Beside the charger hangs a bracket for the coiled cable and the parked connector. You design its body. Load: 100 N from the coil and a tug; three loops of 16 mm cable should lie side by side without slipping off.

Datum: wall face, x from the centre, z up from the bracket's lower rear edge. A separate socket piece closes the underside with a 3 mm plate, on a plane that starts at the datum and rises 28° away from the wall. Its cup stands square to that plane, centred 71 mm along it, 65 mm across and 39.5 mm high. On ribs behind the cup, 42.5 mm from the plane, lies a steel spring: 9 mm wide, 0.8 mm thick, 70 mm long across x. Its ends bend down into slots in the cup and catch the parked connector; the slots keep it from sliding towards the wall or away. It must stay there for life. The socket lets a screwdriver through at x ±13, z 33. The wall takes 4.8 mm screws with 9.1 mm heads. Outdoors, full sun; 20,000 a year.

Sun all day and a visible surface call for ASA. The body is an injection-moulded shell with walls of about 3 mm, open underneath where the socket is welded in.

Behind the head runs an arched saddle, 91 mm high and about 75 mm deep; three loops need 48 mm. The head rises to 144 mm and keeps them from sliding off.

The body hangs on a keyhole, with a 10.4 mm opening for the head and a slot that seats the screw at z 74. Then two screws go in at x ±13, z 33, through the socket. With 100 N at the saddle's outer end, the top screw, 71 mm above the body's own lower edge, sees about 100 × 75 / 71 = 106 N of pull, to be tested in a real wall.

Inside, two ribs end 0.4 mm above the spring and two more stand beside its ends; the cup's slots hold it towards the wall and away. Once the socket is welded on, the spring can't leave.

CAD program (CadQuery, mm):

```python
"""Holster."""

import cadquery as cq
from math import cos, radians, sin, tan

DRAFT = 0.6
LEAN = tan(radians(DRAFT))
WALL_HOLE = 5.5
COVE, ROOT = 1.5, 0.7  # inside radii: between walls, and at the foot of ribs
WALL = 3
HOLSTER_HALF = 46
HOLSTER_TAPER = 2
UNDERSIDE = 28
HEAD_TOP, HEAD_FRONT, HEAD_BACK, HEAD_R, BEVEL, SADDLE_TOP, SADDLE_R = 144, 101, 73, 17, 7, 91, 26
SOCKET_FROM_WALL = 71
SOCKET_DEPTH = 37
SOCKET_WALL = 2.5
CATCH_W, CATCH_T, CATCH_R, CATCH_PLAY = 9, 0.8, 3.2, 0.4
CATCH_SLOPE = 30
CATCH_SPAN, CATCH_Z = 52.5, SOCKET_DEPTH + SOCKET_WALL + 3  # the spring lies on two ribs and bows between them
HOLSTER_SCREWS, KEYHOLE_Z, HOLSTER_BACK = [(-13, 33), (13, 33)], 74, 3.2
NOSE_L = 40
NOSE_R = 29.7
FLANGE_AT = 2.7
LOCK_AT = 11.5 - NOSE_L
LOCK_L = 9
LOCK_EDGE = (NOSE_R - (FLANGE_AT - LOCK_AT + LOCK_L / 2) * LEAN, SOCKET_DEPTH - NOSE_L - LOCK_AT + LOCK_L / 2)  # x, and height over the socket's plane, where the parked connector hangs on the spring's bent end
RIB_T = 1.6
TILT = radians(UNDERSIDE)
SOCKET = cq.Plane(
    origin=(0, -SOCKET_FROM_WALL * cos(TILT), SOCKET_FROM_WALL * sin(TILT)),
    xDir=(-1, 0, 0),
    normal=(0, sin(TILT), cos(TILT)),
)


def pad(w, h, x, y, z, depth):
    """Rectangular, w x h at z, drafted downward."""
    narrowing = 2 * depth * LEAN
    return (
        cq.Workplane(cq.Plane(origin=(x, y, z), xDir=(-1, 0, 0), normal=(0, 0, -1)))
        .rect(w, h)
        .workplane(offset=depth)
        .rect(w - narrowing, h - narrowing)
        .loft()
    )


def prism(plane, points, reach=400):
    return cq.Workplane(plane).workplane(offset=-reach).polyline(points).close().extrude(2 * reach)


def above_socket(height):
    """All the space beyond a height over the socket's plane."""
    return cq.Workplane(SOCKET).workplane(offset=height).rect(400, 400).extrude(400)


def corners(part):
    """A part's sharp inside edges."""
    solid = part.solids().val()
    normals, found = {}, []
    for face in solid.Faces():
        for edge in face.Edges():
            middle = edge.positionAt(0.5)
            normal = face.normalAt(middle).normalized()
            other = normals.setdefault(hash(edge), normal)
            if normal.cross(other).Length > 0.5 and solid.isInside(middle + (normal - other) * 0.01):
                found.append(edge)
    return part.newObject(found)


def arch(top, r, inset):
    slant = tan(radians(HOLSTER_TAPER))
    side = [(HOLSTER_HALF - inset - z * slant, z) for z in (-20 - inset, top - inset)]
    return prism("XZ", side + [(-x, z) for x, z in side[::-1]]).edges("|Y").edges(">Z").fillet(r - inset)


def holster_back(z):
    return -HOLSTER_BACK - z * LEAN


def half_form(inset=0):
    """The half of the form on the +x side."""
    front, back = inset - HEAD_FRONT, -inset - HEAD_BACK
    half = cq.Workplane("YZ").rect(400, 400).extrude(400)
    head = (
        arch(HEAD_TOP, HEAD_R, inset)
        .intersect(prism("YZ", [(front, -30), (back, -30), (back - 3, 150), (front + 5, 150)]))
        .faces("<Y").edges("not <Z").chamfer(BEVEL - 0.6 * inset)
    )
    rear = [(holster_back(z) if inset else 0, z) for z in (-30, 100)]
    form = (
        arch(SADDLE_TOP, SADDLE_R, inset)
        .intersect(prism("YZ", [(back - 8, -30), *rear, (back - 8, 100)]))
        .faces(">Y").edges("not <Z").fillet(7 - inset)
        .union(prism("YZ", [(back - 9, -30), (back, -30), (back - 3, 150), (back - 9, 150)]))
        # where the head stands on the saddle
        .edges(cq.selectors.BoxSelector((-50, back - 3, 0), (50, back, HEAD_TOP))).fillet(COVE + inset)
        .intersect(arch(HEAD_TOP, HEAD_R, inset).intersect(half))
        .union(head.intersect(half))
    )
    if inset:  # these radii run on down the side
        form = form.edges("|X").filter(lambda e: e.Center().z > HEAD_TOP - 20).fillet(COVE)
    return form


def spring_reach():
    """How far the middle of the strip reaches to either side, at its rounded corners."""
    slope = radians(CATCH_SLOPE)
    r = CATCH_R + CATCH_T / 2
    touch_x = LOCK_EDGE[0] + cos(slope) * CATCH_T / 2
    touch_y = LOCK_EDGE[1] - sin(slope) * CATCH_T / 2
    corner = touch_x + (CATCH_Z + CATCH_T / 2 - touch_y) * tan(slope)
    return corner - r / tan(radians(90 - CATCH_SLOPE) / 2) + r


over_spring = CATCH_Z + CATCH_T + CATCH_PLAY
beside_spring = 2 * spring_reach() + CATCH_T + 3 * CATCH_PLAY
rib_y = SOCKET.origin.y + over_spring * sin(TILT)

# hold the spring down and in the middle
ribs = (
    pad(RIB_T + 0.4, CATCH_W + 5, CATCH_SPAN / 2, rib_y, SADDLE_TOP, 30)
    .intersect(above_socket(over_spring))
    .union(pad(10, RIB_T + 0.4, beside_spring / 2 + 5, rib_y, SADDLE_TOP, 30))
)

body = half_form().cut(half_form(WALL).cut(ribs)).intersect(above_socket(WALL))
body = corners(body).fillet(ROOT)
body = body.mirror("YZ", union=True)

# it hangs on the keyhole; the lower screws are driven through the socket
holes = (
    cq.Workplane("XZ")
    .pushPoints(HOLSTER_SCREWS)
    .circle(WALL_HOLE / 2)
    .extrude(6)
    .moveTo(0, KEYHOLE_Z - 5)
    .slot2D(10 + WALL_HOLE, WALL_HOLE, 90)
    .extrude(6)
    .moveTo(0, KEYHOLE_Z - 10)
    .circle(5.2)
    .extrude(6)
)

result = body.cut(holes)
```
